The battery of a small quadcopter must not rattle, in flight or upside down, so something has to fill the gap above it. That is this part's whole job.

The gap is 1.4 mm high, between the battery's flat top and a flat ceiling. The battery is 20 mm wide (x) and 27 mm long (y), with its middle 0.5 mm behind the ceiling's centre. Its rearmost 6 mm is a lower, taped circuit. With age it may swell by 0.65 mm and must then still meet nothing hard.

Two open channels cross the ceiling on the diagonals. Between them, flat faces start 3.7 mm either side of the centre in x and widen outward to x = ±11.9.

The battery slides in and out along y, so the part must stay on the ceiling. One per craft, 50,000 a year.

Soft foam fills the gap and still gives way when the battery swells. At 2 mm thick it is squeezed to 1.4 mm, or by 30%, which keeps a light grip both ways up. A battery swollen by 0.65 mm leaves 0.75 mm, still foam and nothing hard.

I cut it with a steel-rule die from self-adhesive strip, and it sticks to the ceiling so that the sliding battery does not carry it along.

The pad is 18 mm across and 9 mm along the battery. The long way reaches over the flat faces at each side, where the adhesive holds best, yet stays within the battery's 20 mm width. The short way keeps it 3.5 mm clear of the taped circuit. Corners rounded to 1.5 mm are less likely to peel.

CAD program (build123d, mm):

```python
"""Battery pad."""

from build123d import *

PAD_L, PAD_W, PAD_T, PAD_ROUND = 18, 9, 2, 1.5  # soft foam, squeezed by 30%

with BuildPart() as pad:
    with BuildSketch():
        RectangleRounded(PAD_L, PAD_W, PAD_ROUND)
    extrude(amount=PAD_T)

result = pad.part
```
